Needed 48 times a year, this part sits on the free end of a 45 mm pivot pin and stops it from slipping through its boss. The pin's end face stands 1 mm proud of the boss and has an M12 thread in its centre, for a screw 25 mm long with an 18 mm head. The boss is 70 mm across and bored 45 mm, on the same axis. Cylinder forces act across the pin, so only its own 2.4 kg and knocks act along it. It works in sand and dust and must come off with hand tools.

Almost no load comes along the pin, so a flat disc is enough. I cut it from 6 mm S355 by laser, hole included, and it needs no further machining.

At 66 mm across it overlaps the 45 mm bore by 10.5 mm all round and stays 2 mm inside the boss's edge, where nothing can catch it. The central hole is 13.5 mm, clearance for M12, and the 18 mm screw head covers it.

With 6 mm under the head, a 25 mm screw still has 19 mm in the pin, more than one and a half diameters. Because the pin stands 1 mm proud, the disc is pulled tight against the pin's face and leaves a small gap to the boss.

CAD program (build123d, mm):

```python
"""Ram end plate."""

from collections import namedtuple
from build123d import *

CLEAR = {3: 3.4, 4: 4.5, 5: 5.5, 6: 6.6, 8: 9, 10: 11, 12: 13.5, 16: 17.5, 20: 22}
Pipe = namedtuple("Pipe", "d pitch flats")
G12 = Pipe(21, 1.814, 27)
LINK_PIN = 50
EndPlate = namedtuple("EndPlate", "d t screw length keeper key keys screws")
END_PLATES = {LINK_PIN: EndPlate(68, 8, 16, 35, 74, 10, 14, 31), 45: EndPlate(66, 6, 12, 25, 70, 10, 12, 29), 30: EndPlate(48, 5, 10, 25, 54, 6, 7.5, 21)}
Ram = namedtuple("Ram", "bore rod stroke closed barrel tube pin eye_r eye_w neck base piston gland port")
MAIN_RAM = Ram(90, 50, 435, 828, 709, 105, 45, 48, 40, 52, 30, 64, 70, G12)  # the hydraulic cylinder on the pin; only the pin's diameter, 45, is used here
ABOVE = (Align.CENTER, Align.CENTER, Align.MIN)
pin = MAIN_RAM.pin

end = END_PLATES[pin]
with BuildPart() as part:
    Cylinder(end.d / 2, end.t, align=ABOVE)
    Hole(CLEAR[end.screw] / 2)

result = part.part
```
